Outer sheet of a lift-off service door on a vehicle's flank. A rim 18 deep, hooks and lock sleeves are welded behind it later.

Datum: x from the rear axle, z from the floor.

- Opening to cover: sill z = 390, top 1,085, front edge x = 1,377. Its upper rear corner is an arc of 630 about (591, 455).
- The frame's front edge slopes from (1,437, 1,110) to (1,527, 350) and should be hidden.
- Chassis top at z = 350.
- The cover above lies in the same plane. It begins at z = 1,151, and to the rear on an arc of 696 about (591, 455).
- Two screw locks at (388, 742) and (1,268, 742), with 48 mm heads.
- The door is lifted 8 mm to unhook, by one person.
- Damp and dust; 40 a year.

The sheet has to hide the opening yet leave room to lift. I take 2 mm DC01, which welds and coats well, and cut it flat by laser. The rim behind gives the stiffness, so no press tool is needed. The skin weighs about 17 kg, light enough for one person.

Its lower edge stands at 353, 3 mm above the chassis. The top at 1,115 laps the opening by 30 and leaves 36 under the cover, so the 8 mm lift is free. The rear corner is an arc of 660 about (591, 455), the centre that opening and cover share. It laps the opening by 30 along the whole arc and leaves 36 to the cover. A flatter arc of 710 about (660, 405) also stays inside the cover, but in its middle it falls up to 5 mm short of the opening, and that slit of about 470 lets dust in. The rim is welded flush with the skin's edge, so I ask its designer for the same outer arc, and for a bottom strip that begins at x = -69, where the skin does.

The front edge runs parallel to the sloping frame and 28 ahead of it. Its upper corner is rounded to 25.

The lock holes are 13.5 mm, well hidden by the heads, so they forgive some error between door and frame.

The model, in CadQuery:

```python
"""Door skin."""

import cadquery as cq

CLEAR = {3: 3.4, 4: 4.5, 5: 5.5, 6: 6.6, 8: 9, 10: 11, 12: 13.5, 14: 15.5, 16: 17.5, 20: 22}  # ISO 273

SKIN = 2
DOOR_CORNER = 25
DOOR_R, DOOR_ARCH, DOOR_Z, DOOR_FRONT = 660, (591, 455), 353, (1465, 1555)  # the arc shares the opening's centre and laps it by 30
DOOR_TOP = DOOR_ARCH[1] + DOOR_R
LOCKS = [(388, 742), (1268, 742)]


def make_door_skin():
    x, z = DOOR_ARCH
    skin = (
        cq.Workplane("XZ")
        .moveTo(x - DOOR_R, DOOR_Z)
        .lineTo(x - DOOR_R, z)
        .tangentArcPoint((x, DOOR_TOP), relative=False)
        .lineTo(DOOR_FRONT[0], DOOR_TOP)
        .lineTo(DOOR_FRONT[1], DOOR_Z)
        .close()
        .extrude(SKIN / 2, both=True)
        .edges(cq.selectors.NearestToPointSelector((DOOR_FRONT[0], 0, DOOR_TOP)))
        .fillet(DOOR_CORNER)
    )
    holes = cq.Workplane("XZ").pushPoints(LOCKS).circle(CLEAR[12] / 2).extrude(SKIN, both=True)
    return skin.cut(holes)


result = make_door_skin()
```
